The hub carries six cutting tubes round a turning axis, one of which is at work. 100,000 are needed a year.

- Axle: 15.9 mm, with 5.2 mm waste holes in line with the tubes. The hub turns with it.
- Side cheeks: 10 mm apart, reaching about 15 mm from the axis.
- Tubes: radial, 60° apart, shank 6.53 mm across. The shank's end cone starts at 5.2 mm across, 9.7 mm from the axis, and rises at 31° from the end face. The tube that cuts 2.9 mm holes also has a 5 mm spigot, which runs on through the hub into the axle and keeps the waste holes in line.
- End load on a tube: 760 N, or 1,760 N in abuse.
- Waste discs up to 4.5 mm pass inward from each tube.
- A spring tip, 3.2 mm wide radially and 0.8 mm thick, presses on the front face 12.4 mm from the axis. It stands 157° counter-clockwise from the working tube and must locate each tube.
- The hub must also rest halfway between tubes.
- Dry indoor use, damp hands.

Turning, drilling and milling suit this ring, so it is free-cutting steel 11SMnPb30, zinc plated. It is 28 mm across and 9.6 mm wide, which leaves 0.2 mm to each cheek. The 16 mm bore gives the axle 0.1 mm of play.

Six sockets are drilled and reamed in an indexing jig. Each is 6.5 mm across, so a shank presses in with 0.03 mm of interference. It narrows to 5.2 mm at a conical step that carries the cutting load: 1,760 N over 12 mm² is 147 MPa. Waste runs on through the 5.2 mm hole.

Twelve radial V grooves with 45° sides are milled in the front face. Six are 1.1 mm deep and locate the tubes. They lie 23° from the nearest socket's axis, over solid metal. The six resting grooves lie only 7° from one, so they are 0.8 mm deep and leave about 1 mm over it.

CAD program (CadQuery, mm):

```python
"""Hub."""

from math import radians, tan
import cadquery as cq

PLAY = 0.2  # between the hub and each cheek
SHEET = 2
NARROW = 14
HOLES = (2.5, 2.9, 3.3, 3.7, 4.1, 4.5)  # counter-clockwise; the first tube lies between the cheeks
CLICK = 360 / len(HOLES)
TURRET_ANGLE, INDEX = -79, CLICK / 2  # the first tube with the hub at rest halfway between tubes; the turn to the next click
HUB_EDGE = 0.3
HUB_D, HUB_W = 28, NARROW - 2 * (SHEET + PLAY)  # between the cheeks
HUB_BORE = 16
SOCKET_D = 6.5
SOCKET_R = 9.7
SLUG_D = 5.2
SEAT_DEPTH, PARK_DEPTH, SEAT_FROM = 1.1, 0.8, 10.3  # the detent's V seats: one for each tube, and shallow ones for the rest halfway between tubes
STEP = (SOCKET_D - SLUG_D) / 2 * tan(radians(31))  # the drill's cone, on which a tube bears
DETENT_ANGLE = -12

SEATS = [(DETENT_ANGLE - TURRET_ANGLE - INDEX, SEAT_DEPTH), (DETENT_ANGLE - TURRET_ANGLE, PARK_DEPTH)]  # angle from a tube, depth
RADIAL = [k * CLICK for k in range(len(HOLES))]


def detent_seat(depth):
    """A V groove along x with a conical inner end."""
    plane = cq.Workplane("YZ", origin=(SEAT_FROM, 0, HUB_W / 2))
    bottom = 0.02 - depth
    groove = (
        plane.polyline([(-depth, 0), (depth, 0), (0.02, bottom), (-0.02, bottom)])
        .close()
        .extrude(HUB_D - SEAT_FROM)
    )
    end = (
        plane.polyline([(0, 0), (depth, 0), (0.02, bottom), (0, bottom)])
        .close()
        .revolve(180, (0, 0, 0), (0, 1, 0))
    )
    return groove.union(end)


bore = (
    cq.Workplane("XY")
    .polyline([
        (HUB_BORE / 4, 0),
        (HUB_BORE / 4, SLUG_D / 2),
        (SOCKET_R, SLUG_D / 2),
        (SOCKET_R + STEP, SOCKET_D / 2),
        (HUB_D, SOCKET_D / 2),
        (HUB_D, 0),
    ])
    .close()
    .revolve(360, (0, 0, 0), (1, 0, 0))
)

hub = (
    cq.Workplane("XY", origin=(0, 0, -HUB_W / 2))
    .circle(HUB_D / 2)
    .circle(HUB_BORE / 2)
    .extrude(HUB_W)
    .faces("|Z")
    .edges()
    .chamfer(HUB_EDGE)
)
for turn in RADIAL:
    hub = hub.cut(bore.rotate((0, 0, 0), (0, 0, 1), turn))
for angle, depth in SEATS:
    seat = detent_seat(depth)
    for turn in RADIAL:
        hub = hub.cut(seat.rotate((0, 0, 0), (0, 0, 1), turn + angle))

result = hub
```
